The tail panels of a drone have plastic skins only 0.6 mm thick, which need support from inside. Each panel takes two half-cores that meet on its chord plane. The section is symmetrical, so one shape can be the upper half in one panel and the lower half in the other. Design that shape; two a drone, 200 a year.

Measure from the lower end fitting. The room is 607 mm long. The chord falls from 263 to 169, and each half is 6% of the chord deep at its thickest. A 12 mm spar tube lies on the chord plane at 28% of the chord. A plywood web closes the rear, its front face 16 ahead of a hinge at 72%. A servo, 62 ahead of the hinge, needs a bay 92 × 70 centred about 80 up, and its 3.6 mm cable comes in from the lower end. Weight at the tail costs double, since it must be balanced. Air loads are light.

The skin needs frequent support, not strong support, so I rout the core from rigid foam and then remove most of it. Slots 20 mm wide run along the spar, with 2.5 mm webs between them, so the skin is held every 22.5 mm. Cross webs divide the long slots, which keeps the long webs from wandering.

The flat face lies on the chord plane and the curved one follows the skin, less its glue line. That lets a router make it in two set-ups. A half-round channel of 12.2 mm beds the spar. Above it an 8 mm strip of foam stays, which ties the skin to the tube along its whole length.

A second channel, 16 mm wide and about 35 mm behind the spar, brings the cable to the servo bay. The channel runs on as a shallow groove in the bay's floor. The bay is a pocket 7 mm deep, which clears the servo by 2 mm. Cut right through, it would leave the upper skin bare over 92 × 70 mm, where it ripples at about a twelfth of the stress that it bears over a 20 mm slot. The pocket's floor, 4 to 8 mm of foam, is bonded to that skin with the rest of the core. Even in foam of 20 MPa, 6 mm of it raise the bending stiffness of the ABS skin (2300 MPa) from 41 to about 1600 N mm, some 39 times, where 12 would do. The floor adds about 40 cm³ of foam, a gram or two.

In a lower half the servo comes in through the bay. There the floor is cut out with a knife, along the pocket's walls, before the core is bonded. That lets one shape serve both panels. The front edge stops 2.5 mm behind the leading edge.

CAD program (CadQuery, mm):

```python
"""Right tail core, drawn as an upper half. x runs up the panel from the tail boom's axis, and the lower end fitting ends at x = 83; y runs aft, and z up from the chord plane."""

import math
import cadquery as cq

CREST = 0.32  # where a section is thickest
SKIN = 0.6
SEAM, BOND = 0.08, 0.12  # half a glue line between two rims; glue line under a skin
LEAD, TRAIL, CROWN, HINGE, HORN = (1100, 0.195), (1376, 0.04), 0.06, 0.72, 190  # section and ruddervator
TAIL_ROOT, TAIL_TOP = 48, 725
TAIL_SPAR_D = 12
TAIL_SPAR_AT = 0.28
TONGUE = 35
PLAY = 0.2
WEB_T = 2
WEB_AHEAD = 14
CORE_SLOT = 20
CORE_WEB = 2.5
CORE_BAY = 240
CORE_NOSE = 2.5
CORE_HEIGHT = 60
SPAR_WEB = 8
DUCT_D = 16
SERVO_BAY = (92, 70)
BAY_DEPTH = 7  # the floor above it holds the upper skin; in a lower half it is cut out by hand
SERVO_AHEAD = 62
COVER_X = -16


def mix(a, b, part):
    return a + (b - a) * part


def chord_y(x, part):
    return mix(LEAD[0] + LEAD[1] * x, TRAIL[0] + TRAIL[1] * x, part)


def chord_angle(part):
    """Direction in plan of the line at that part of the chord, in degrees from x."""
    return math.degrees(math.atan(chord_y(1, part) - chord_y(0, part)))


def foil_curve(run):
    """Height from 1 at the crest (run 0) to 0 at the leading edge (-1) and the trailing edge (1)."""
    if run < 0:
        square = max(1 - run * run, 0)
        return mix(square, math.sqrt(square), 0.9)
    return 1 - (math.hypot(run, 0.5) - 0.5) / (math.hypot(1, 0.5) - 0.5)


def crest_run(part):
    return (part - CREST) / (CREST if part < CREST else 1 - CREST)


def foil_point(x, part, depth):
    """A point (y, z) of the upper surface at that part of the chord, depth under the paint."""
    height = (chord_y(x, 1) - chord_y(x, 0)) * CROWN

    def at(s):
        return cq.Vector(chord_y(x, s), SEAM + SKIN * s + height * foil_curve(crest_run(s)), 0)

    aft = (at(part + 1e-7) - at(part)).normalized()
    return at(part) + cq.Vector(aft.y, -aft.x, 0) * depth


def foil_run(x, depth, front, back):
    return [foil_point(x, mix(math.sqrt(front), math.sqrt(back), k / 20) ** 2, depth) for k in range(21)]


def room_section(x):
    run = foil_run(x, SKIN + BOND, 0.0003, HINGE)
    return (
        cq.Workplane("YZ", origin=(x, 0, 0))
        .spline(run, parameters=list(range(len(run))))
        .lineTo(run[-1].x, -10)
        .lineTo(run[0].x, -10)
        .close()
        .val()
    )


def nose_corner(x):
    return (x, chord_y(x, 0) + CORE_NOSE, 0)


def web_corner(x):
    return (x, chord_y(x, HINGE) - WEB_AHEAD - WEB_T - BOND, 0)


def core_slots(plan, rows):
    """Both centres of every slot. A row stops a web's width short of the core's edges and windows."""
    reach, step, slots = CORE_SLOT / 2 + CORE_WEB, CORE_SLOT + CORE_WEB, []
    rim = []
    for edge in plan.Edges():
        count = math.ceil(edge.Length() / 2)
        rim += [edge.positionAt(k / count) for k in range(count + 1)]
    for row in rows:
        barred = []
        for p in rim:
            if abs(p.y - row) < reach:
                run = math.sqrt(reach ** 2 - (p.y - row) ** 2)
                barred.append((p.x - run, p.x + run))
        barred.sort()
        start = barred[0][1]
        for end, following in barred[1:]:
            if end - start > 4 and plan.distance(cq.Vertex.makeVertex((start + end) / 2, row, 0)) < 1e-6:
                count = math.ceil((end - start) / CORE_BAY)
                marks = [mix(start, end + step, k / count) for k in range(count + 1)]
                slots += [(a, b - step, row) for a, b in zip(marks, marks[1:])]
            start = max(start, following)
    return slots


x0, x1 = TAIL_ROOT + TONGUE + BOND, TAIL_TOP - TONGUE
corners = [nose_corner(x0), nose_corner(x1), web_corner(x1), web_corner(x0)]

# servo bay
bay = (
    cq.Workplane("XY")
    .box(*SERVO_BAY, BAY_DEPTH, centered=(True, True, False))
    .edges("|Z")
    .fillet(CORE_SLOT / 2 + 0.5)
    .translate((COVER_X - 11, 0, 0))
    .rotate((0, 0, 0), (0, 0, 1), chord_angle(HINGE))
    .translate((HORN, chord_y(HORN, HINGE) - SERVO_AHEAD, 0))
)

# slots, spar and duct, drawn along the spar's axis
frame = cq.Location((0, chord_y(0, TAIL_SPAR_AT), 0), (0, 0, 1), chord_angle(TAIL_SPAR_AT))
rows = [s * ((SPAR_WEB + CORE_SLOT) / 2 + k * (CORE_SLOT + CORE_WEB)) for s in (1, -1) for k in range(4)]
plan = cq.Face.makeFromWires(cq.Wire.makePolygon(corners, close=True), [bay.faces("<Z").wires().val()])

slots = cq.Workplane("XY")
for a, b, row in core_slots(plan.moved(frame.inverse), rows):
    slots = slots.moveTo((a + b) / 2, row).slot2D(b - a + CORE_SLOT, CORE_SLOT)
slots = slots.extrude(CORE_HEIGHT)

channels = cq.Workplane("YZ", origin=(x0 - 10, 0, 0))
spar = channels.circle((TAIL_SPAR_D + PLAY) / 2).extrude(x1 - x0 + 30)
duct = (
    cq.Workplane("YZ", origin=(x0 - 10, 0, 0))
    .center(rows[1] - 1, 0)
    .circle(DUCT_D / 2)
    .extrude(HORN - 30 - (x0 - 10))
)

# the core, trimmed to the room under the skin
core = cq.Workplane("XY", origin=(0, 0, SEAM)).polyline(corners).close().extrude(CORE_HEIGHT)
for tool in (slots, spar, duct):
    core = core.cut(cq.Workplane(obj=tool.val().moved(frame)))
room = cq.Solid.makeLoft([room_section(x0 - 5), room_section(x1 + 5)], True)

result = core.cut(bay).intersect(cq.Workplane(obj=room))
```
